A carer lifts this pail straight up out of a commode chair and empties it; it must hold at least 7 litres, and 60,000 are made a year. Taking the pail's axis at the height of its supports' crowns as datum, four 12.7 mm steel rods pass with their axes 134.5 mm from the pail's axis, two 22.2 mm cross tubes run in front and behind with their near sides 149.3 mm from it and their axes 3.4 mm above the datum, the seat's feet stand at 150.5 mm on both sides, the seat's ribs are 19 mm above and the floor is 400 mm below. A 3.5 mm wire handle pivots 10.5 mm above the datum with its pivots 140 mm out on each side, and a full pail pulls on it with about 90 N; the pail should drop in at any turn and rinse clean.

PP resists urine and disinfectant and moulds in one shot. The pail is 196 mm deep with 1.8 mm walls and holds about 8.8 litres. Its side tapers by 3.7°, which frees it from the mould and lets empty pails nest.

Just below the rim the wall is 1 mm clear of each rod, so the rods centre it. The rim, 141 mm in radius, rests on their crowns. Two ears, which reach 147.5 mm and so stay inside the cross tubes and the seat's feet, carry the handle's lugs. They end level with the rim's edge, so the pail sits flat whichever way it is turned.

Each lug is 3 mm thick and 14 mm wide, with a 4.5 mm hole for the wire formed by a side pin. Three small ribs under it lead the pull into the wall. Elsewhere the rim's underside is an open channel that rinses out.

The part in FreeCAD (millimetres):

```python
"""Bucket."""

from math import cos, hypot, radians, sin, sqrt, tan

import FreeCAD as App
import Part
from FreeCAD import Vector

BUCKET_R, BUCKET_DEPTH, BUCKET_TAPER, BUCKET_ROUND = 127.5, 196, 3.7, 11
BUCKET_WALL = 1.8
RIM_R, RIM_H = 141, 6
EAR_R, EAR_ANGLE, EAR_ROUND = 147.5, 18, 4  # flush with the rim, so that the bucket seats at any turn
LUG_X, LUG_T, LUG_W, LUG_HOLE, LUG_RIB = 140, 3, 14, 4.5, 1.6
GRIP_D = 9
BAIL_Z = RIM_H + GRIP_D / 2
DRAFT = 1


def slope(angle):
    return tan(radians(angle))


def polar(radius, angle):
    return radius * cos(radians(angle)), radius * sin(radians(angle))


def rectangle(length, width, z):
    """A rectangle centred on the z axis; length is along x."""
    x, y = length / 2, width / 2
    return Part.makePolygon([
        Vector(-x, -y, z),
        Vector(x, -y, z),
        Vector(x, y, z),
        Vector(-x, y, z),
        Vector(-x, -y, z),
    ])


def rib(length, width, top, bottom, draft=0.5):
    """A drafted rib that hangs from top; length along x and width are those at its root."""
    inset = 2 * (top - bottom) * slope(draft)
    return Part.makeLoft(
        [rectangle(length, width, top), rectangle(length - inset, width - inset, bottom)], True, True
    )


def lug_holes():
    return Part.makeCylinder(LUG_HOLE / 2, 2 * EAR_R, Vector(-EAR_R, 0, BAIL_Z), Vector(1, 0, 0))


def make_shell():
    """The wall, floor and rim, revolved from a profile of even thickness."""
    w, foot = BUCKET_WALL, BUCKET_R - BUCKET_DEPTH * slope(BUCKET_TAPER)
    # middle lines of the wall and of the rim's skirt
    wall = (
        (foot - w / 2, w / 2 - BUCKET_DEPTH),
        (BUCKET_R - w / 2 + RIM_H * slope(BUCKET_TAPER), RIM_H - w / 2),
    )
    skirt = ((RIM_R - w / 2 - 0.2, RIM_H - w / 2), (RIM_R - w / 2, -0.5))

    def at(line, z, side):
        """The point at height z on the inner (-1) or outer (1) face of a sloping line."""
        (x0, z0), (x1, z1) = line
        lean = (x1 - x0) / (z1 - z0)
        return Vector(x0 + (z - z0) * lean + side * w / 2 * hypot(1, lean), 0, z)

    profile = Part.makePolygon([
        Vector(0, 0, -BUCKET_DEPTH),
        at(wall, -BUCKET_DEPTH, 1),
        at(wall, RIM_H - w, 1),
        at(skirt, RIM_H - w, -1),
        at(skirt, 0, -1),
        at(skirt, 0, 1),
        at(skirt, RIM_H, 1),
        at(wall, RIM_H, -1),
        at(wall, w - BUCKET_DEPTH, -1),
        Vector(0, 0, w - BUCKET_DEPTH),
        Vector(0, 0, -BUCKET_DEPTH),
    ])
    body = Part.Face(profile).revolve(Vector(0, 0, 0), Vector(0, 0, 1), 360)
    for z, radius in (
        (-BUCKET_DEPTH, BUCKET_ROUND + w / 2),
        (w - BUCKET_DEPTH, BUCKET_ROUND - w / 2),
        (RIM_H - w, 1.5 - w / 2),
        (RIM_H, 1.5 + w / 2),
    ):
        circles = [e for e in body.Edges if e.isClosed() and abs(e.CenterOfMass.z - z) < 0.01]
        body = body.makeFillet(radius, circles)
    return body


def ear_outline(inset, z):
    """The rounded outline of an ear at height z, moved inwards by inset."""
    end = Vector(*polar(EAR_R, EAR_ANGLE), 0)
    root = Vector(*polar(BUCKET_R, EAR_ANGLE + 8), 0)
    along = (end - root).normalize()
    inward = Vector(along.y, -along.x, 0)

    # the corner's round touches both the outer arc and the straight side
    offset = end.dot(inward) + EAR_ROUND
    centre = along * sqrt((EAR_R - EAR_ROUND) ** 2 - offset**2) + inward * offset
    outward = Vector(centre).normalize()
    radius = EAR_ROUND - inset
    lift = Vector(0, 0, z)
    left = [
        centre + outward * radius + lift,
        centre + (outward - inward).normalize() * radius + lift,
        centre - inward * radius + lift,
        root + inward * inset + lift,
    ]
    right = [Vector(p.x, -p.y, p.z) for p in left]
    curves = [
        Part.Arc(right[0], Vector(EAR_R - inset, 0, z), left[0]),
        Part.Arc(left[0], left[1], left[2]),
        Part.LineSegment(left[2], left[3]),
        Part.LineSegment(left[3], right[3]),
        Part.LineSegment(right[3], right[2]),
        Part.Arc(right[2], right[1], right[0]),
    ]
    return Part.Wire([c.toShape() for c in curves])


def ear_block(inset, height, inner_r):
    """A drafted block on the ear's outline, outside inner_r."""
    block = Part.makeLoft(
        [ear_outline(inset, 0), ear_outline(inset + height * slope(2), height)], True, True
    )
    return block.cut(Part.makeCylinder(inner_r, RIM_H))


def both_sides(shape):
    return [shape.rotated(Vector(0, 0, 0), Vector(0, 0, 1), angle) for angle in (0, 180)]


def make_bucket():
    w = BUCKET_WALL
    ear = ear_block(0, RIM_H, RIM_R - 2 * w)
    # opens the ear into the channel under the rim
    hollow = ear_block(w, RIM_H - w, RIM_R - 3 * w)

    lug_top = BAIL_Z + LUG_HOLE
    inset = 2 * (lug_top - RIM_H + 1) * slope(DRAFT)
    lug = Part.makeLoft(
        [rectangle(LUG_T, LUG_W, RIM_H - 1), rectangle(LUG_T - inset, LUG_W - inset, lug_top)], True, True
    )
    corners = [
        e for e in lug.Edges if e.CenterOfMass.z > lug_top - 0.01 and abs(e.CenterOfMass.y) > 1
    ]
    lug = lug.makeFillet(5, corners).translated(Vector(LUG_X, 0, 0))
    lug_rib = rib(EAR_R - BUCKET_R, LUG_RIB, RIM_H - w / 2, 0, DRAFT)  # these carry the lug's pull to the wall
    for y in (-LUG_W, 0, LUG_W):
        lug = lug.fuse(lug_rib.translated(Vector((BUCKET_R + EAR_R - w) / 2, y, 0)))

    bucket = make_shell()
    for shape in both_sides(ear):
        bucket = bucket.fuse(shape)
    bucket = bucket.removeSplitter()
    for shape in both_sides(hollow):
        bucket = bucket.cut(shape)
    for shape in both_sides(lug):
        bucket = bucket.fuse(shape)
    return bucket.cut(lug_holes()).removeSplitter()


result = make_bucket()
Part.show(result)
```
